A reactor core consists of two varnished steel stacks bonded with insulating epoxy, and we need one link that joins both stacks and an upper core screw to earth with under 0.1 ohm, in a dry cabinet at 50 °C. Each stack has a tapped M4 hole that is kept free of varnish. Measured from the one in the lower stack's back face (x toward the core's end, y backward, z up), the upper stack's M4 hole is at (0, 0, 92) and takes a screw with an 8.5 mm head, while the M4 core screw at (28, 0, 92) runs through a plastic tab that covers x = 7 to 33 up to y = 1.5, and pulls with 1 kN on a spring washer of 9 mm with a 4.3 mm bore; the tab may carry 15 MPa. The lower screw also clamps an earthed steel foot whose flat face lies at y = 1.5, coil flanges reach y = 13 between z = 21 and 71, and 10,000 links are needed a year.

Three contacts lie at two depths, with coil flanges in between. One strip of DC01, stamped, bent and zinc plated, reaches them all.

- **Section:** 10 x 1.5 mm. Over 0.12 m, steel at 0.13 ohm mm²/m gives 0.13 x 0.12/15 = 0.001 ohm, so the contacts decide the resistance.
- **Lower end:** it lies flat on the stack. Its 1.5 mm thickness fills the space under the foot, so the foot clamps it without tilting.
- **Bridge:** four bends with a 1.5 mm inner radius carry the strip 1 mm clear of the flanges.
- **Boss:** the upper end lies on the plastic tab, 1.5 mm off the steel. A boss with a 9.5 mm flat reaches down to the stack beside the tab, and the 8.5 mm screw head fits inside it.
- **Arm:** 16 mm high, it lies under the spring washer. The washer alone would press the tab with 1000 N/49 mm² = 20 MPa. The arm spreads this over about 85 mm², or 12 MPa.
- **Holes:** 5 mm, so that M4 screws still enter if the stacks sit slightly off.

The model, in CadQuery:

```python
"""Earth strap. Earths both stacks and the upper core screw; its lower end lies between the foot and the lower stack.

The origin is the middle of the core, halfway up the coils: the lower stack's M4 hole is at (30, 13.5, -46). The axes point as in the brief.
"""

import cadquery as cq

LEG, LEG_PITCH, STACK = 25, 50, 26
YOKE, WINDOW = 28, 64
LAMINATION = 0.5
YOKE_D = STACK + 2 * LAMINATION  # one more sheet on each face brings the yokes out to the tabs
GAP = 1.25
LEG_H = WINDOW - GAP
CORE_W = 2 * LEG_PITCH + LEG
CORE_Z = 7.5  # air under the lower yoke
BOLT_X = 58
TAB_T = 1.5
TUBE_D = YOKE_D + 2 * TAB_T
TUBE_H = WINDOW
FLANGE_D = 53
STRAP_X, STRAP_W, STRAP_ARM, STRAP_HOLE, STRAP_R = 30, 10, 16, 5, 1.5
STRAP_T, STRAP_SPAN, STRAP_Y = TAB_T, 55, FLANGE_D / 2 + 1  # it bridges the flanges
BOSS_D = 9.5
GAP_Z = CORE_Z + YOKE + LEG_H
LOW_Z, TOP_Z = CORE_Z + YOKE / 2, GAP_Z + GAP + YOKE / 2
COIL_Z = CORE_Z + YOKE + TUBE_H / 2
TAB_Y = TUBE_D / 2

low, top, knee = LOW_Z - COIL_Z, TOP_Z - COIL_Z, STRAP_SPAN / 2
start, bridge, end = YOKE_D / 2, STRAP_Y, TAB_Y  # faces towards the core
inner, outer = knee - STRAP_T / 2, knee + STRAP_T / 2
bend = STRAP_R + STRAP_T

# y, z and corner radius
outline = [
    (start, low - STRAP_ARM / 2, 0),
    (start, -inner, bend),
    (bridge, -inner, STRAP_R),
    (bridge, inner, STRAP_R),
    (end, inner, bend),
    (end, top, 0),
    (end + STRAP_T, top, 0),
    (end + STRAP_T, outer, STRAP_R),
    (bridge + STRAP_T, outer, bend),
    (bridge + STRAP_T, -outer, bend),
    (start + STRAP_T, -outer, STRAP_R),
    (start + STRAP_T, low - STRAP_ARM / 2, 0),
]
strap = (
    cq.Workplane("YZ", origin=(STRAP_X, 0, 0))
    .polyline([(y, z) for y, z, r in outline])
    .close()
    .extrude(STRAP_W / 2, both=True)
)
for y, z, r in outline:
    if r:
        strap = strap.edges(cq.selectors.NearestToPointSelector((STRAP_X, y, z))).fillet(r)

# Arm: spreads the load of the upper core screw on its tab
arm = (
    cq.Workplane("XY")
    .box(CORE_W / 2 - STRAP_X + STRAP_ARM / 2, STRAP_T, STRAP_ARM, centered=(False, False, True))
    .translate((STRAP_X - STRAP_ARM / 2, end, top))
)
strap = strap.union(arm)

# Boss: reaches down to the upper stack beside the tab
boss = cq.Workplane(
    obj=cq.Solid.makeCone(
        BOSS_D / 2 + TAB_T, BOSS_D / 2, TAB_T,
        pnt=cq.Vector(STRAP_X, TAB_Y, top), dir=cq.Vector(0, -1, 0),
    )
)
strap = strap.union(boss).cut(boss.translate((0, STRAP_T, 0)))

holes = (
    cq.Workplane("XZ")
    .pushPoints([(STRAP_X, low), (STRAP_X, top), (BOLT_X, top)])
    .circle(STRAP_HOLE / 2)
    .extrude(-STRAP_Y)
)
result = strap.cut(holes)
```
